A press station has a vertical air cylinder above the work and another below. Each is fixed to a part like this, which also guides what the cylinder moves. Positions are from the cylinder's axis.

- Frame: two 60 mm square tubes cross at x ±130. They have M6 nuts at y ±28, with shim packs in between.
- Cylinder: 63 mm bore, four M8 threads in its face on a 56.5 mm square. A 20 mm rod passes through the plate.
- Guides: 20 mm rods at x ±200, in pressed-in bronze bushes with 28 mm bodies and 34 mm flanges.
- Worst load: 3.4 kN along the cylinder's axis. The middle may give no more than 0.15 mm, because the work is pressed against what stands on it.
- The surroundings are dry. Two a machine make 40 a year.

Stiffness sets the thickness. Between tubes 260 mm apart, a bar 90 x 30 mm in aluminium bends 3,400 x 260³ / (48 x 69,000 x 202,500) = 0.09 mm, inside the 0.15 mm allowed. At 15 mm thick it would bend eight times as much. Stress is low: at the middle, where the 24 mm rod hole leaves 66 mm of width, it is about 22 MPa.

That is a stock size of flat bar, so the deck is simply sawn from 6061-T6 to 480 mm. The length leaves 23 mm beyond each bush flange.

Position matters only between cylinder and guides, so all the holes and both 28 mm bush seats are cut in one set-up. The seats have a 0.5 mm lead-in for pressing. The cylinder's screws get 9 mm holes and the frame's 6.6 mm, which leaves play for setting.

CAD program (CadQuery, mm):

```python
"""Deck. The cylinder, the bush flanges and the frame's shims lie on its face z = 0; the lower deck is turned over."""

import cadquery as cq

CLEAR = {3: 3.4, 4: 4.5, 5: 5.5, 6: 6.6, 8: 9, 10: 11}  # ISO 273 clearance holes
LEAD_IN = 0.5

BRIDGE_X = 130
DECK = 30
DECK_SIZE = (480, 90)
DECK_SCREW_Y = 28
DECK_ROD_X = 200
BUSH_D = 28
DECK_BOLTS = 56.5 / 2
PISTON_HOLE = 24


def guide_plate(size, thick, rod_x, bolts):
    """A plate that carries a cylinder between two bushes."""
    return (
        cq.Workplane("XY", origin=(0, 0, -thick))
        .box(*size, thick, centered=(True, True, False))
        .faces(">Z")
        .workplane(origin=(0, 0, 0))
        .hole(PISTON_HOLE)
        .rarray(2 * bolts, 2 * bolts, 2, 2)
        .hole(CLEAR[8])
        # Bores with a lead-in chamfer.
        .pushPoints([(-rod_x, 0), (rod_x, 0)])
        .cskHole(BUSH_D, BUSH_D + 2 * LEAD_IN, 90)
    )


plate = (
    guide_plate(DECK_SIZE, DECK, DECK_ROD_X, DECK_BOLTS)
    .rarray(2 * BRIDGE_X, 2 * DECK_SCREW_Y, 2, 2)
    .hole(CLEAR[6])
)

result = plate
```
